At the bottom of a lift mast, a cross member has to stiffen a 25 mm foot plate, on which a ram between two uprights, about 620 mm apart, presses down with up to 21 kN; under the ram the plate is 131 mm wide with a 25 mm hole. With the plate's top and the mast's centreline as datum, it stands behind the uprights' rear faces, which reach 332 mm to each side, and the washers of the plate's bolts begin 31 mm behind those faces. A 24 mm hydraulic valve passes through at the centre, 30 mm up, and two cables with M12 plugs pass 120 mm to one side; a height encoder (two M5 screws, 150 and 190 mm to that side, 52 mm up) and a switch (two M5, 176 mm to the other side at 44 mm up and 204 mm at 16 mm up) sit on its front; 100 a year.

The ram bends the foot with 21 kN × 620 mm/4 = 3.3 kN m. A bar 60 mm high on the plate makes a T-section 85 mm deep. Through the valve's hole its section modulus is about 21,000 mm³, so the stress is near 160 MPa at the relief valve's pressure. S355 bears that, and it welds to plate and uprights.

The bar is 20 mm thick. This leaves 11 mm to the bolts' washers: 6 mm for the weld's fillet, and 5 mm of room to move the mast when it is set.

A sawn flat bar, 650 mm long, needs no other forming. The valve's hole is 30 mm, so its body has 3 mm of room all round; the cables' hole is 25 mm with an eased rim, which lets the plugs through. Four blind M5 threads in the front face hold encoder and switch. All holes are drilled after welding, so that shrinkage does not move them.

The model, in CadQuery:

```python
"""Foot tie.

The origin is the bar's middle, on the mast's centreline and 30 mm above the plate's top.
X points to the front, Y up, and Z along the bar to the switch's side.
"""

import cadquery as cq

PITCH = {3: 0.5, 4: 0.7, 5: 0.8, 6: 1, 8: 1.25, 10: 1.5, 12: 1.75, 16: 2, 24: 3}  # ISO 261 coarse
SIDES = (-1, 1)  # near, far
FOOT_Y = 325
FOOT_TIE_W, FOOT_TIE_H = 20, 60  # 11 mm from the foot's washers: 6 for the fillet, and 5 to set the mast
WIRE_Y = 170
SWITCH_Y = -190


def thread(m, depth):
    """A blind tapped hole's cutter, down from the origin; it is drawn at the thread's major diameter."""
    pitch = PITCH[m]
    d = round(m - pitch + 0.001, 1)
    drilled = depth + 3 * pitch
    return (
        cq.Workplane("XZ")
        .polyline([(0, 0), (m / 2, 0), (m / 2, -depth), (d / 2, -depth), (d / 2, -drilled), (0, -drilled - 0.3 * d)])
        .close()
        .revolve(360, (0, 0, 0), (0, 1, 0))
        .val()
    )


WIRE_SCREW_V = 22
SWITCH_PITCH = 14
VALVE_HOLE = 30
TIE_PORT_Y = 120
length = 2 * FOOT_Y

screws = [(WIRE_SCREW_V, -(WIRE_Y + a * 20)) for a in SIDES]
screws += [(a * SWITCH_PITCH, -(SWITCH_Y + a * SWITCH_PITCH)) for a in SIDES]
screw_hole = thread(5, 12)

result = (
    cq.Workplane("YZ", origin=(FOOT_TIE_W / 2, 0, 0))
    .rect(FOOT_TIE_H, length)
    .extrude(-FOOT_TIE_W)
    .pushPoints([(0, -TIE_PORT_Y)])
    .cskHole(25, 29, 90)
    .pushPoints([(0, 0)])
    .hole(VALVE_HOLE)
    .pushPoints(screws)
    .eachpoint(lambda loc: screw_hole.moved(loc), useLocalCoordinates=True, combine="cut")
)
```
